Two gripper jaws shut when this part is driven between rollers on their tails. With the pivot axis as zero and the tips forward, the hardened steel rollers are Ø4 mm and 2.4 mm wide, and stand open at −9.6 mm, 2.6 mm either side of the centre line. Each jaw must turn almost 12° as the part moves 6 mm forward. It is carried by an acetal piston, whose front face rests at −17.4 mm and has a Ø3 mm socket 6.5 mm deep with a 0.5 mm countersink. It runs through a Ø7.5 mm bore into a slot between cheeks 6.2 mm apart. The piston pushes with 26.5 N, a million times a year. 300 are needed annually.

The angle comes from the travel. With each face at 20° to the axis, 6 mm of movement turns each jaw 11.8°, so the piston reaches its stop just before the jaws meet.

Leaving out friction, each roller then takes 26.5 / (2 sin 20°) = 39 N on a line 2.4 mm long, a contact pressure of about 540 MPa. That calls for 100Cr6, hardened and ground on both faces. Two flats 6 mm apart run between the cheeks and keep the wedge from rolling, so the rollers bear on their full width.

The base stays within Ø7 mm to pass the bore. The tip is 1 mm thick and starts between the rollers, which stand 1.2 mm apart. That makes the working part 7.7 mm long.

A stem Ø3.05 × 5.8 mm is pressed into the piston, with a 0.5 mm radius at its root. Flats and faces are milled on the end of a slug, and the stem is turned as the piece is parted off.

CAD program (CadQuery, mm):

```python
"""Gripper wedge. Along x from its shoulder. Air drives its two ground faces between the rollers on the jaw tails, which closes the tips.
Each roller bears on a line, at 540 MPa; two flats run between the body's cheeks and keep the wedge square."""

from math import cos, radians, sin, tan
import cadquery as cq

LEAD_IN = 0.4  # chamfer on mouths and shaft ends
GRIPPER_BACK = 14
GRIPPER_SHANK_L = 17
JAW_T = 6
ROLLER_AT = (-9.6, 2.6)
ROLLER_D = 4
CYLINDER_END = 11.4
REAR_THREAD_L = 3.5
REAR_FLANGE_T = 1.5
PISTON_STROKE = 6
WEDGE_ANGLE, WEDGE_D, WEDGE_TIP_T, WEDGE_STEM_D, WEDGE_STEM_L, WEDGE_PRESS, WEDGE_ROOT = 20, 7, 1, 3, 5.8, 0.05, 0.5
SHANK_END = -GRIPPER_BACK - GRIPPER_SHANK_L
REAR_SEAT = SHANK_END + REAR_FLANGE_T
PISTON_REST = REAR_SEAT + REAR_THREAD_L
PISTON_L = -CYLINDER_END - PISTON_REST - PISTON_STROKE  # it bottoms just before the teeth meet

WEDGE_BASE, WEDGE_SLOPE = PISTON_REST + PISTON_L, tan(radians(WEDGE_ANGLE))
WEDGE_APEX = ROLLER_AT[0] + (ROLLER_AT[1] * cos(radians(WEDGE_ANGLE)) - ROLLER_D / 2) / sin(radians(WEDGE_ANGLE)) - WEDGE_BASE  # its faces touch both rollers
WEDGE_L = WEDGE_APEX - WEDGE_TIP_T / 2 / WEDGE_SLOPE

stem_r = (WEDGE_STEM_D + WEDGE_PRESS) / 2
back_h = (WEDGE_APEX + WEDGE_STEM_L) * WEDGE_SLOPE

taper = (
    cq.Workplane("XZ")
    .polyline([(-WEDGE_STEM_L, -back_h), (WEDGE_APEX, 0), (-WEDGE_STEM_L, back_h)])
    .close()
    .extrude(JAW_T / 2, both=True)
)

wedge = (
    cq.Workplane("XY")
    .moveTo(-WEDGE_STEM_L, 0)
    .lineTo(-WEDGE_STEM_L, stem_r - LEAD_IN)
    .lineTo(-WEDGE_STEM_L + LEAD_IN, stem_r)
    .lineTo(-WEDGE_ROOT, stem_r)
    .tangentArcPoint((0, stem_r + WEDGE_ROOT), relative=False)
    .lineTo(0, WEDGE_D / 2)
    .lineTo(WEDGE_L, WEDGE_D / 2)
    .lineTo(WEDGE_L, 0)
    .close()
    .revolve(360, (0, 0, 0), (1, 0, 0))
    .intersect(taper)
)

result = wedge
```
